The mortar plate of a plastering machine is a 1.5 mm stainless sheet that slopes at 40 degrees and folds flat through 39 degrees. Ears under it sit on a hinge rod. Design the ear.

- Rod: 12 mm in diameter.
- The plate's underside runs 12 mm above the rod's axis, measured square to the slope. The ear is welded to it.
- A beam lies close by: its top is 9 mm below the axis, its front face 4 mm beyond it on the plate's lower side, and its corner is rounded to 3 mm. The ear must clear it through the whole swing.
- One ear may have to carry 600 N.
- Mortar sets on everything that is not washed.
- Quantity: 600 a year.

Clearance to the beam shapes this piece. The rounded corner of the beam comes within 10.9 mm of the hinge axis, so the ear's lower corner is an arc of 10 mm about that axis and keeps 0.9 mm free at every angle. A square corner would reach 14 mm and strike the beam as the plate folds.

The upper edge follows the plate for 80 mm, so that the load enters the thin sheet along a long weld. Toward its far end the ear tapers to 6 mm deep.

It is 3 mm 304, which welds to the plate without a coating to burn off. The hole is 12.3 mm, an easy fit that can be cut by laser without reaming. Its thinnest wall is 3.85 mm, so 600 N gives 600 / (2 × 3.85 × 3) = 26 MPa.

CAD program (CadQuery, mm):

```python
"""Plate ear."""

import math
import cadquery as cq

HINGE_D = 12
FLAP_ANGLE = 40
FLAP_OFF = 12
FLAP_EAR_T = 3


def polar(centre, radius, angle):
    return (centre[0] + radius * math.cos(math.radians(angle)), centre[1] + radius * math.sin(math.radians(angle)))


def on_flap(along, above):
    """From the hinge: up the mortar plate's slope, and square to it."""
    return polar(polar((0, 0), along, 180 - FLAP_ANGLE), above, 90 - FLAP_ANGLE)


ear = (
    cq.Workplane("YZ")
    .polyline([on_flap(-10, FLAP_OFF), on_flap(70, FLAP_OFF), on_flap(70, 6), on_flap(8, -10), on_flap(-10, -10)])
    .close()
    .extrude(FLAP_EAR_T / 2, both=True)
    .edges("|X")
    .edges("<Z")
    .fillet(10)
    .cut(cq.Workplane("YZ").circle((HINGE_D + 0.3) / 2).extrude(FLAP_EAR_T, both=True))
)

result = ear
```
